On the side of a camera head, a 52 mm round boss holds two 32 mm bearings for the tilt shaft. The outer bearing's face lies 1 mm below the boss's end, and its outer ring must be clamped there without touching the inner ring. The boss has four M3 threads on a 41 mm circle. The shaft is 19 mm in diameter where it comes out, and its 40 mm flange turns 5 mm above the boss. A 2 mm thick felt ring, 27 mm outside, has to be held round the shaft against studio dust. 250 N hanging 66 mm beyond the boss tries to tip the shaft, so the rings must not work loose. 150 a year.

The part is a turned 6061 ring, 52 mm across to match the boss. A spigot of 31.9 mm outside and 28 mm inside reaches 1 mm into the bore and presses on the outer ring alone.

The flange's underside is cut back 0.4 mm above the boss. With up to 0.4 mm of error in bore and spacers, the spigot still meets the bearing first and the screws clamp the rings.

Its outer face lies 4 mm above the boss, which leaves 1 mm to the turning flange. No screw head may stand up in that gap, so the four M3 screws are countersunk. The middle is bored 20 mm, half a millimetre clear of the shaft all round. Above that, a recess 27 mm wide and 2 mm deep takes the felt, which is glued in. Black anodising protects it where it shows.

The model, in CadQuery:

```python
"""Tilt retainer."""

import cadquery as cq

CLEAR = {3: 3.4, 4: 4.5, 5: 5.5, 6: 6.6, 8: 9}  # ISO 273 medium
SUNK_HEAD = 2.24  # ISO 10642, times the thread
LEAD_IN = 0.5
TILT_BEARING = (15, 32, 9)
SPIGOT = 1
RING_WALL = 2
CLAMP_GAP = 0.4  # under the retainer, so that its spigot always clamps the outer rings
RETAINER_T = 4
FELT_T = 2
FELT_W = 4
BOSS_D, BOSS_PCD = 52, 41


def stepped(start, *steps, inside=False, edge=LEAD_IN):
    """The (r, z) line of a shaft or bore from (diameter, end) steps, with a lead-in on each open corner."""
    way, points = -1 if inside else 1, []
    for k, (diameter, end) in enumerate(steps):
        r = diameter / 2
        before, after = (min(edge, way * (r - steps[i][0] / 2)) if 0 <= i < len(steps) else edge for i in (k - 1, k + 1))
        points += [(r - way * before, start), (r, start + before)] if before > 0 else [(r, start)]
        points += [(r, end - after), (r - way * after, end)] if after > 0 else [(r, end)]
        start = end
    return points


TILT_SHOULDER = TILT_BEARING[0] + 2 * RING_WALL
RETAINER_LINES = (
    stepped(-SPIGOT, (TILT_BEARING[1] - 0.1, CLAMP_GAP), (BOSS_D, RETAINER_T), edge=0.3),
    stepped(-SPIGOT, (TILT_BEARING[1] - 2 * RING_WALL, 0), (TILT_SHOULDER + 1, RETAINER_T - FELT_T), (TILT_SHOULDER + 2 * FELT_W, RETAINER_T), inside=True, edge=0.3))

outside, inside = RETAINER_LINES
retainer = (
    cq.Workplane("XZ")
    .polyline([*outside, *inside[::-1]])
    .close()
    .revolve(360, (0, 0, 0), (0, 1, 0))
    .copyWorkplane(cq.Workplane("XY", origin=(0, 0, RETAINER_T)))
    .polarArray(BOSS_PCD / 2, 45, 360, 4)
    .cskHole(CLEAR[3], SUNK_HEAD * 3, 90)
)

result = retainer
```
